Design the piece that holds a hub motor's fixed axle down in its carrier, on an indoor robot with two such wheels (6,000 pieces a year).

Take the axle's centre as datum, x along the axle toward the wheel, y rearward, z up.

- The axle is 16 mm round with level flats at z ±7. It lies in an open slot of an aluminium carrier 32 mm wide, whose seat beside the slot is at z = 6.8.
- The carrier has M5 threads at x ±10, y ±19.
- Motor torque on the axle peaks at 17 N m, either way.
- A coil spring, 34 mm outside, stands on top round the z axis with about 50 N and must stay centred.
- A rubber stop also strikes the top.
- Room: a steel arm begins at y = -27, the brake housing at x = 18.5; apart from screw heads, stay below z = 20.

Torque tries to turn the flats and lift this piece. The flat is 7.75 mm wide, so 17 N m acts as a couple of about 2.2 kN at its edges.

A plain plate does the job: S235, 10 mm thick, laser-cut to 36 x 53 with its four 5.5 mm holes drilled, then tumbled and zinc plated. Across the 38 mm between screws, 2.2 kN bends it with 21 N m. On 600 mm³ that is 35 MPa.

Tightening bends it more, because it bears on the axle and not on the seat. At 3 N m each M5 screw pulls with about 3 kN, and the four together bend the plate with 12 kN x 38 mm / 4 = 114 N m. That is 190 MPa, under the 235 of S235, and 12 kN still holds the axle well against the 2.2. The usual 5.5 N m would make it about 350 MPa and leave the plate bent, so the screws get 3 N m and thread locker.

It needs no step or groove. The axle's flat stands 0.2 mm above the carrier's seat, so a flat underside presses on the axle alone. The 53 mm length leaves 0.5 to the arm, and the width leaves 0.5 to the brake.

The top stays flat for spring and rubber. Cap screws with 8.5 mm heads stand 21.5 mm from the centre and leave a circle just over 34 mm across, which centres the spring without another part.

The part in CadQuery (millimetres):

```python
"""Axle clamp. Its underside is z = 0 here; in place it lies 7 above the axle's centre."""

import cadquery as cq

CARRIER_W = 32
CARRIER_Y = (-75, 27)
CLAMP_BAY = 2 * CARRIER_Y[1]
CLAMP_T = 10
CLAMP_HOLES = (20, 38)

CLEARANCE = {2.9: 3.2, 3: 3.4, 3.5: 3.9, 4: 4.5, 5: 5.5, 6: 6.6}

result = (
    cq.Workplane("XY")
    .rect(CARRIER_W + 4, CLAMP_BAY - 1)
    .extrude(CLAMP_T)
    .edges("|Z")
    .fillet(3)
    .faces(">Z")
    .workplane(origin=(0, 0, CLAMP_T))
    .rarray(*CLAMP_HOLES, 2, 2)
    .hole(CLEARANCE[5])
)
```
